Job: join a suction nozzle to a hollow motor shaft, airtight, and carry the quick-release lock. Datum: the shaft's front end, forward positive.

- Shaft: 4.98 mm, bore 2.5 mm; M3 set screw on its flat at -7.25. The motor ends at -10.5.
- Nozzle: shank 6 × 8.7 mm (estimates, to be gauged on a stock nozzle before the socket is bored); its 9.5 mm band seats at 13.7.
- Three 2.5 mm lock balls at 10.5, centres 3.9 mm from the axis when locked, 4.25 when free. They must not fall inward. The ring groove in the shank, where they lock, is an estimate too, to be gauged before their holes are drilled: the sleeve takes up only 0.17 mm either way in its place.
- Sliding sleeve: 10 mm bore; its inner shoulder lies at 6.7 and must stop at 3.7.
- Spring: 12.8 mm inside, 14.4 outside, from -3 to 6.7, 8.2 N at most.
- DIN 7993 A10 wire ring, 0.8 mm wire, centred at 12.7, retains the sleeve.
- O-rings with 1 mm cord, 5 and 6 mm inside; the nozzle must slide in easily.
- 40 N push, 0.04 N m, 600 rpm.
- 3,000 a year.

Everything here is round about one axis, so it is turned from free-cutting steel bar in two collets, then cross-drilled in a jig and blackened.

The 5 mm shaft bore is 10 mm deep and ends on a step, so a push on the nozzle goes straight into the shaft's end. A 10 mm neck gives the M3 screw 2.5 mm of thread. The 16 mm flange backs the spring, and a 12.2 mm land guides it and ends at 3.7 to stop the sleeve. The nose is 9.94 mm, which leaves the sleeve 0.06 mm to slide.

The nozzle socket is 1.2 mm deeper than the shank, so the band seats first. O-ring grooves squeeze the cord about 20% on the shaft but 12% on the shank, for easy insertion.

The ball holes are 2.55 mm. The drill's full diameter stops 2.95 mm from the axis, and its point leaves lips at the sides that keep the balls in. The wire ring's groove is 9.2 mm across.

The part in CadQuery (millimetres):

```python
"""Holder body. z = 0 is its rear end, 10 behind the shaft's front end, and z points forward.
Sizes that end in _AT are measured from the motor's mounting face, 12 behind the shaft's front end."""

from math import radians, tan
import cadquery as cq

BREAK = 0.2
LEAD_IN = 0.3
SLIDE = 0.03
SET_SCREW_D = 3
AIR_BORE = 2.5
GLAND_W = 1.4
CLIP_WIRE, CLIP_GROOVE_W = 0.8, 0.9  # wire rings DIN 7993
SHAFT_D = 5
SHAFT_FRONT = 12
HOLDER_AT, HOLDER_L = 2, 23.7
NECK_D, NECK_L, FLANGE_D, FLANGE_T = 10, 5.5, 16, 1.5  # the flange is wider than the motor's 15 mm pilot: the bracket that the motor is mounted on is slotted, or the holder goes on last
HOLDER_SCREW_Z = NECK_L / 2
SPRING_GUIDE_D = 12.2
SHAFT_STOP_Z, SHAFT_SEAL_Z, SHAFT_GLAND_D = SHAFT_FRONT - HOLDER_AT, 7.5, 6.6  # squeezed 20%
SLEEVE_AT = 15.8
SLEEVE_TRAVEL = 3  # the balls are free after 1.4
LAND_D = 10
SLEEVE_CUP_L = 2.9
NOSE_D = LAND_D - 2 * SLIDE
SLEEVE_STOP_Z = SLEEVE_AT + SLEEVE_CUP_L - SLEEVE_TRAVEL - HOLDER_AT
BALLS = 3
BALL_D = 2.5
BALL_HOLE = 2.55
BALL_AT = 22.5
BALL_LIP_R, DRILL_POINT = 2.95, 118  # the drill's point leaves a lip that stops the ball 0.4 below its locked place
CLIP_BORE = 9.2
CLIP_AT = 24.7
CLIP_GROOVE_Z = CLIP_AT - HOLDER_AT + CLIP_WIRE / 2 - CLIP_GROOVE_W
SHANK_D = 6
SHANK_L = 8.7
SOCKET_FLOOR_Z = HOLDER_L - SHANK_L - 1.2  # clear of the shank's end
NOZZLE_SEAL_Z, NOZZLE_GLAND_D = 17.4, 7.75  # squeezed 12% and greased: 2 N to slide through, and no push outward


def land(d, start, end):
    """A round of that diameter from z = start to z = end."""
    return cq.Workplane("XY", origin=(0, 0, start)).circle(d / 2).extrude(end - start)


neck = land(NECK_D, 0, NECK_L).faces("<Z").edges().chamfer(BREAK)
flange = land(FLANGE_D, NECK_L, NECK_L + FLANGE_T).faces("<Z or >Z").edges().chamfer(BREAK)
spring_guide = land(SPRING_GUIDE_D, NECK_L + FLANGE_T, SLEEVE_STOP_Z).faces(">Z").edges().chamfer(LEAD_IN)
nose = land(NOSE_D, SLEEVE_STOP_Z, HOLDER_L).faces(">Z").edges().chamfer(LEAD_IN)

body = (
    neck.union(flange).union(spring_guide).union(nose)
    .cut(land(SHAFT_D, 0, SHAFT_STOP_Z))
    .cut(land(AIR_BORE, SHAFT_STOP_Z, SOCKET_FLOOR_Z))
    .cut(land(SHANK_D, SOCKET_FLOOR_Z, HOLDER_L))
)
body = body.faces("<Z").edges(cq.selectors.RadiusNthSelector(0)).chamfer(LEAD_IN)
body = body.faces(">Z").edges(cq.selectors.RadiusNthSelector(0)).chamfer(LEAD_IN)

# seal glands and clip groove
body = (
    body
    .cut(land(SHAFT_GLAND_D, SHAFT_SEAL_Z - GLAND_W / 2, SHAFT_SEAL_Z + GLAND_W / 2))
    .cut(land(NOZZLE_GLAND_D, NOZZLE_SEAL_Z - GLAND_W / 2, NOZZLE_SEAL_Z + GLAND_W / 2))
    .cut(
        cq.Workplane("XY", origin=(0, 0, CLIP_GROOVE_Z))
        .circle(FLANGE_D / 2).circle(CLIP_BORE / 2).extrude(CLIP_GROOVE_W)
    )
)

# ball holes, with the drill's point
point = BALL_HOLE / 2 / tan(radians(DRILL_POINT / 2))
drill = (
    cq.Workplane("XZ", origin=(0, 0, BALL_AT - HOLDER_AT))
    .polyline([
        (BALL_LIP_R - point, 0),
        (BALL_LIP_R, BALL_HOLE / 2),
        (BALL_LIP_R + BALL_D, BALL_HOLE / 2),
        (BALL_LIP_R + BALL_D, 0),
    ])
    .close()
    .revolve(360, (0, 0, 0), (1, 0, 0))
)
for k in range(BALLS):
    body = body.cut(drill.rotate((0, 0, 0), (0, 0, 1), k * 360 / BALLS))

# set screw hole
body = body.cut(
    cq.Workplane("YZ", origin=(0, 0, HOLDER_SCREW_Z)).circle(SET_SCREW_D / 2).extrude(NECK_D)
)

result = body
```
